Each side brush of a robot vacuum clips on from below, and this part turns it. All heights are distances below the roof of the brush's recess, on the brush's axis.

- Above the roof is a plain bearing bore in the ABS base, 6.1 mm at the roof and narrowing upward by 1° a side.
- A knurled steel shaft of 2.5 mm comes down through it and ends at 8.5 mm.
- The brush hub has a square socket, 6.1 mm at its mouth, which lies at 2.5 mm. The socket narrows by 0.5° a side and is 10 mm deep. Two sprung arms on opposite sides carry beads that stand 0.24 mm out of the socket's wall, to 2.8 mm from the axis, at 3.7 mm.

The brush turns at 114 rpm among hair and dust. The belt slips at about 25 mN·m, so no more arrives here. The owner pulls brushes off at about 12 N and pushes them back on. Two per robot make 200,000 a year.

Three jobs meet in this part: a bearing, a drive and a catch. Acetal suits all of them, since it runs well in ABS, grips a knurl and lets the beads slide. It is moulded, parted at the flange. A straight pull would have to squeeze the square by 0.46 mm, about 8%, to free the catch's grooves; acetal strips off at about 5% at most, and only from round shapes. So below the flange the mould needs two slides, which part at opposite corners of the square.

The journal is 5.9 mm at its foot and tapers by the same 1° as the bore, so the 0.2 mm of clearance is even along its 4.2 mm. Below it a 9 mm flange runs 0.2 mm under the roof. Its lower face is the hub's stop.

The square is 6 mm across and 7 mm long, with a chamfered end to find the socket. At 25 mN·m it passes a couple of about 5 N over the 4.8 mm between its rounded corners. Grooves 0.23 mm deep on two opposite faces take the beads, which reach 0.19 mm past those faces.

The shaft is pressed into a blind bore of 2.44 mm, 12.5 mm deep. The 1 mm floor stops the shaft, so the press sets the height without a gauge.

CAD program (OpenSCAD, mm):

```openscad
// Brush driver. z runs up from the square's lower end, which lies 9.5 mm below the recess's roof.
// Sizes that end in _H are heights above the floor that the robot sweeps.

$fn = 96;
eps = 0.01;

DRAFT = 1;
LEAST_DRAFT = 0.5;
LEAD_IN = 0.3;
PRESS = 0.06;  // a moulded bore is this much smaller than the knurled steel that is pressed into it
FLOOR = 1;  // of a blind bore: the stop that a shaft is pressed home against
BEAD = 0.24;  // the grooves' floors lie this far inside SQUARE / 2
RECESS_H = 19;
BRUSH_H = 5;
BRUSH_L = 11.5;
SQUARE = 6;
SQUARE_R = 0.6;
DRIVER_H = 9.5;
DETENT_H = 15.3;
JOURNAL_D = 5.9;
JOURNAL_H = 23;
BRUSH_SHAFT_D = 2.5;

square_top = BRUSH_H + BRUSH_L - DRIVER_H;
flange_top = RECESS_H - 0.2 - DRIVER_H;
top = JOURNAL_H - DRIVER_H;

// A revolve about z through [radius, height] corners.
module turned(profile) {
    rotate_extrude() polygon(profile);
}

// A round boss: d across at start, narrowing toward end.
module peg(d, start, end, lean = DRAFT) {
    turned([[0, start], [d / 2, start], [d / 2 - abs(end - start) * tan(lean), end], [0, end]]);
}

// A straight blind hole from start down to end, with a lead-in at its mouth.
module bore(d, start, end, lead = LEAD_IN) {
    turned([
        [0, start + eps],
        [d / 2 + lead + eps, start + eps],
        [d / 2, start - lead],
        [d / 2, end],
        [0, end]
    ]);
}

// A square bar with rounded corners, narrowing toward its chamfered lower end at z = 0.
module square_bar(size, height, r, lean, lead = LEAD_IN) {
    low_r = r - height * tan(lean);
    hull()
        for (x = [-1, 1], y = [-1, 1])
            translate([x * (size / 2 - r), y * (size / 2 - r), 0])
                turned([
                    [0, 0],
                    [low_r - lead, 0],
                    [low_r + lead * tan(lean), lead],
                    [r, height],
                    [0, height]
                ]);
}

// A ridge along y with 30 degree flanks, that stands out of the face x = 0 toward -x.
module bead(height, length) {
    foot = 0.1 + (height + 0.1) / tan(30);
    rotate([90, 0, 0])
        linear_extrude(length, center = true)
            polygon([[0.1, -foot], [0.1, foot], [-height, 0.1], [-height, -0.1]]);
}

difference() {
    union() {
        difference() {
            square_bar(SQUARE, square_top, SQUARE_R, LEAST_DRAFT);
            // the hub's beads click into the driver's grooves
            for (turn = [0, 180])
                rotate([0, 0, turn])
                    translate([SQUARE / 2, 0, DETENT_H - DRIVER_H])
                        bead(BEAD, SQUARE + 1);
        }
        peg(SQUARE + 3, square_top, flange_top);
        peg(JOURNAL_D, flange_top, top);
    }
    bore(BRUSH_SHAFT_D - PRESS, top, FLOOR);
}
```
